- Job: hold the two bearings of a driven wheel's axle on a small home robot, in line with the gearmotor.
- Datum: outer face of a 3 mm steel bracket, z outward along the axle; mm.
- The bracket has a 17 mm hole. The gearbox's own pilot fills its inner 2 mm from behind.
- The gearbox has four M3 threads on a 28 circle behind the bracket, which has matching clearance holes.
- Bearings 10 × 22 × 6 come already pressed on the axle, at z = 1 to 7 and 23.8 to 29.8. The axle with both must go in and out by hand. The motor's shaft reaches it through the bracket.
- A flat 1 mm cover closes the outer end; screw heads add 3. The wheel's middle turns from z = 35, its rollers from z = 30 beyond radius 29.
- Load: 88 N across the axle at z = 61.5.
- Hair and dust about. 6,000 a year.

Both bearings must lie on one line and slide in together, so they share a single 22 mm H7 bore, 29 mm deep and open at the outer end. Bore and outside are turned in one chucking from 6061 aluminium.

The load gives 88 × 57.5/22.8 = 222 N at the outer bearing, which metal carries without creeping.

At the inner end the bore narrows to 15 mm. That leaves a shoulder for the first bearing at z = 1 and a way through for the motor's shaft. The body ends at z = 30, so the bearings have 0.2 mm of end play under the cover.

A spigot of 16.97 mm centres the housing in the bracket's hole. It is 0.7 mm long, because the gearbox's pilot leaves only 1 mm; 0.3 mm stays free.

Four 3.4 mm holes run the full length, so the same long screws clamp cover, housing, bracket and gearbox. With an outside of 36 mm they keep 1.3 mm of wall to the bore and 2.3 mm outward.

CAD program (CadQuery, mm):

```python
"""Axle housing. One H7 bore, into which the axle slides with both its bearings; the spigot centres it on the motor's pilot hole.
Here z counts from the middle of the robot's base, so the bracket's outer face lies at z = 91."""

import cadquery as cq

PLATE = 3
M3_CLEAR = 3.4
MOTOR_FACE, MOTOR_PCD, MOTOR_PILOT = 88, 28, 17
AXLE_SEATS = (92, 114.8)
HOUSING_D = 36
HOUSING_END = 121
HOUSING_MOUTH = 15
HOUSING_SPIGOT = 0.7
BEARINGS = {"6900": (10, 22, 6, 13.8), "6802": (15, 24, 5, 17.9), "6805": (25, 37, 7, 28.8), "F6801": (12, 21, 5, 14.9)}  # bore, outside, width, inner ring

EDGE_BREAK = 0.4
HOUSING_START = MOTOR_FACE + PLATE
HOUSING_SPIGOT_R, HOUSING_SEAT_R = (MOTOR_PILOT - 0.03) / 2, BEARINGS["6900"][1] / 2
HOUSING_OUTSIDE = [(HOUSING_SPIGOT_R - 0.3, HOUSING_START - HOUSING_SPIGOT), (HOUSING_SPIGOT_R, HOUSING_START - HOUSING_SPIGOT + 0.3), (HOUSING_SPIGOT_R, HOUSING_START),
                   (HOUSING_D / 2 - EDGE_BREAK, HOUSING_START), (HOUSING_D / 2, HOUSING_START + EDGE_BREAK), (HOUSING_D / 2, HOUSING_END - EDGE_BREAK), (HOUSING_D / 2 - EDGE_BREAK, HOUSING_END)]
HOUSING_INSIDE = [(HOUSING_SEAT_R + EDGE_BREAK, HOUSING_END), (HOUSING_SEAT_R, HOUSING_END - EDGE_BREAK), (HOUSING_SEAT_R, AXLE_SEATS[0]), (HOUSING_MOUTH / 2, AXLE_SEATS[0])]

housing = (
    cq.Workplane("XZ")
    .polyline([*HOUSING_OUTSIDE, *HOUSING_INSIDE, (HOUSING_MOUTH / 2, HOUSING_START - HOUSING_SPIGOT)])
    .close()
    .revolve(360, (0, 0, 0), (0, 1, 0))
    .faces(">Z")
    .workplane(origin=(0, 0, HOUSING_END))
    .polarArray(MOTOR_PCD / 2, 45, 360, 4)
    .hole(M3_CLEAR)
)

result = housing
```
